The circuit board of an underwater robot hangs inside a sealed plastic box, and the heat of its motor drivers has to reach the sea through the lid. Measured down from the lid's outer face, the board's back lies at 11 mm, with a soft 46 mm pad 1.5 mm thick to be squeezed between board and part; the lid offers a round opening of 48.3 mm with a collar 8.5 mm deep, and four screw holes for stainless 2.9 mm screws on a 58 mm circle. Two drivers give off about 1.4 W each in steady work and 5 W at their limit, sea water at up to 1 bar flows over the lid, and the joint must stay tight; 500 a year.

Water can come to the board more easily than heat can go to the water, so the part is a cup let into the lid. Its 3 mm floor has the pad on one side and the sea on the other.

Aluminium 6061 conducts well, and hard anodising protects it from sea water as long as the coat is whole. All its faces are round, so it is turned from both ends, with only the four screw holes and one for a zinc anode drilled.

The stainless screws scratch the coat, and there they make the aluminium pit. Anodising alone doesn't stop that, so the flange carries a zinc block of 18 x 6 x 4 mm, which wastes away in the aluminium's place. Its M3 hole goes through the flange, outside the O-ring, on the screws' circle midway between two of them. The hole is tapped after anodising, so that the block's screw touches bare aluminium. An M3 x 6 screw reaches 2 mm into the 3 mm flange and stays clear of the lid.

The underside lies 9.8 mm below the lid's face. That leaves 1.2 mm for the 1.5 mm pad and squeezes it by 0.3 mm. The bore is 41 mm wide and open at the top, so the flow can wash it.

The 47.9 mm spigot carries an O-ring in a groove 2.7 mm wide and 1.3 mm deep. It seals in the collar, where the squeeze does not depend on the screws. At 1 bar the sea presses the cup inward with about 180 N, which the 66 mm flange passes to the lid.

The model, in FreeCAD:

```python
"""Heat sink. A cup through the lid: the board's back lies on its floor, on a pad, and the flow over the lid washes its inside.
z points up, out to the sea, and the lid's outer face is at z = 148.
A motor driver has 12 K/W to the sea: it runs 17 degrees over it in steady work, and 60 at its limit."""

import math

import FreeCAD as App
import Part
from FreeCAD import Vector

CARRIER_SPIGOT = 48
CARRIER_GROOVE = (6, 2.7, 1.3)  # the last two are the groove's width and depth; the first is not used here
LID_Z = 148
BOARD_Z = 137
SINK_D = 66
SINK_FLANGE = 3
SINK_FLOOR = 3
SINK_BORE = 41
SINK_SCREW_R = 29
PAD_T = 1.5
PAD_SQUEEZE = 0.3


def turned(*profile):
    """A body of revolution about z, from (radius, z) corners."""
    points = [Vector(x, 0, z) for x, z in profile]
    face = Part.Face(Part.makePolygon(points + points[:1]))
    return face.revolve(Vector(0, 0, 0), Vector(0, 0, 1), 360)


SPIGOT_GROOVE = (LID_Z - 5.7, *CARRIER_GROOVE[1:])  # the O-ring's groove: lower edge, width, depth
SINK_Z = BOARD_Z + PAD_T - PAD_SQUEEZE


def spigot_groove(d):
    z, wide, deep = SPIGOT_GROOVE
    return turned((d / 2 - deep, z), (d, z), (d, z + wide), (d / 2 - deep, z + wide))


def flange_hole(radius, x, y):
    return Part.makeCylinder(radius, SINK_FLANGE + 2, Vector(x, y, LID_Z - 1))


r, top = CARRIER_SPIGOT / 2 - 0.05, LID_Z + SINK_FLANGE
sink = turned((0, SINK_Z), (r - 0.5, SINK_Z), (r, SINK_Z + 0.5), (r, LID_Z), (SINK_D / 2, LID_Z), (SINK_D / 2, top - 0.5), (SINK_D / 2 - 0.5, top), (SINK_BORE / 2 + 0.5, top),
              (SINK_BORE / 2, top - 0.5), (SINK_BORE / 2, SINK_Z + SINK_FLOOR), (0, SINK_Z + SINK_FLOOR))
sink = sink.cut(spigot_groove(2 * r))
for angle in (45, 135, 225, 315):
    a = math.radians(angle)
    sink = sink.cut(flange_hole(1.7, SINK_SCREW_R * math.cos(a), SINK_SCREW_R * math.sin(a)))
sink = sink.cut(flange_hole(1.5, 0, SINK_SCREW_R))  # M3 for the zinc anode, tapped after anodising

result = sink.removeSplitter()
Part.show(result)
```
